This is the foot of the turning yoke in a ball launcher: it joins two upright side plates to the pan spindle. Datum: the pan axis and this part's underside, x forward.
- Below lies a 5 mm toothed sector on the spindle's flange, 38 mm across. A 10 mm pilot comes up through it, with three M4 screws on a 28 mm circle, one straight ahead, and an M5 screw at x −66.
- Side plates: inner faces at y ±54, M5 screws at x −73, −43 and −13, 16 mm up.
- Each shot pushes the head backward with 370 N, 128 mm up.
- A fixed bracket stands 103 mm behind the axis; the yoke pans 20° each way.
- A motor swings over the left edge, down to 31 mm up, and a wheel over the middle, down to 7 mm up.
- Quantity: 300 a year, dry and dusty.

Recoil sets the shape. It bends this part at the spindle with 370 · 128 = 47 N m. A flat 3 mm strip 108 mm wide would see 47,400/162 = 290 MPa on its own, above the yield of S235.

So I bend the long edges up into a channel. With lips 27 mm high its section modulus is about 1,190 mm³ and the stress falls to about 40 MPa. The lips run the full length and on to 26 mm in front of the axis, so the channel doesn't end where the moment is greatest. They stay 4 mm below the swinging motor and also carry the side plates' screws in clinch nuts.

The rear edge is at x −85. Its corners lie √(85² + 54²) = 101 mm from the axis, so they clear the bracket at any angle. The part is laser cut, bent and powder coated.

The part in CadQuery (millimetres):

```python
"""Yoke base."""

import cadquery as cq

CLEAR = {3: 3.4, 4: 4.5, 5: 5.5}  # clearance holes
CLINCH_HOLE = {3: 4.2, 4: 5.4, 5: 6.4}
THICK = 3
PLATE = 5
SECTOR_SCREW_R = 66
PILOT_D = 10
HUB_PCD = 28
PAN_BEARING, PAN_BEARING_ZS = (20, 42, 12), (40, 58)  # two sealed 6004 take the moment of the recoil, with 3.3 kN of the 5 that each bears
PAN_TOP = PAN_BEARING_ZS[1] + PAN_BEARING[2]
SPINDLE_SHOULDER = (26, 1)
SPINDLE_FLANGE_H = 5
PAN_SECTOR_Z = PAN_TOP + SPINDLE_SHOULDER[1] + SPINDLE_FLANGE_H
YOKE_Z = PAN_SECTOR_Z + PLATE
YOKE_X, YOKE_LIP, YOKE_SCREW_XS, YOKE_SCREW_Z = (-85, 0), 21, (-73, -43, -13), 97
YOKE_FRONT = 26  # the yoke base is a channel whose lips run on past the spindle, where the recoil bends it most
CHEEK_Y = 54

edge, length = CHEEK_Y - 2 * THICK, YOKE_FRONT - YOKE_X[0]
inside, top = CHEEK_Y - THICK, 2 * THICK + YOKE_LIP

# the folded channel, with its lips' corners rounded
base = (
    cq.Workplane("YZ", origin=(YOKE_X[0], 0, 0))
    .moveTo(-CHEEK_Y, top)
    .lineTo(-CHEEK_Y, 2 * THICK)
    .tangentArcPoint((2 * THICK, -2 * THICK))
    .lineTo(edge, 0)
    .tangentArcPoint((2 * THICK, 2 * THICK))
    .lineTo(CHEEK_Y, top)
    .lineTo(inside, top)
    .lineTo(inside, 2 * THICK)
    .tangentArcPoint((-THICK, -THICK))
    .lineTo(-edge, THICK)
    .tangentArcPoint((-THICK, THICK))
    .lineTo(-inside, top)
    .close()
    .extrude(length)
    .edges("|Y and >Z")
    .fillet(3)
)

# clinch holes through both lips
lip_holes = (
    cq.Workplane("XZ")
    .pushPoints([(x, YOKE_SCREW_Z - YOKE_Z) for x in YOKE_SCREW_XS])
    .circle(CLINCH_HOLE[5] / 2)
    .extrude(CHEEK_Y + 1, both=True)
)

# pilot, hub screws and sector screw
pilot = cq.Workplane("XY").circle((PILOT_D + 0.3) / 2).extrude(THICK + 1, both=True)
hub_holes = (
    cq.Workplane("XY")
    .polarArray(HUB_PCD / 2, 0, 360, 3)
    .circle(CLEAR[4] / 2)
    .extrude(THICK + 1, both=True)
)
sector_hole = (
    cq.Workplane("XY")
    .center(-SECTOR_SCREW_R, 0)
    .circle(CLEAR[5] / 2)
    .extrude(THICK + 1, both=True)
)

result = base.cut(lip_holes).cut(pilot).cut(hub_holes).cut(sector_hole)
```
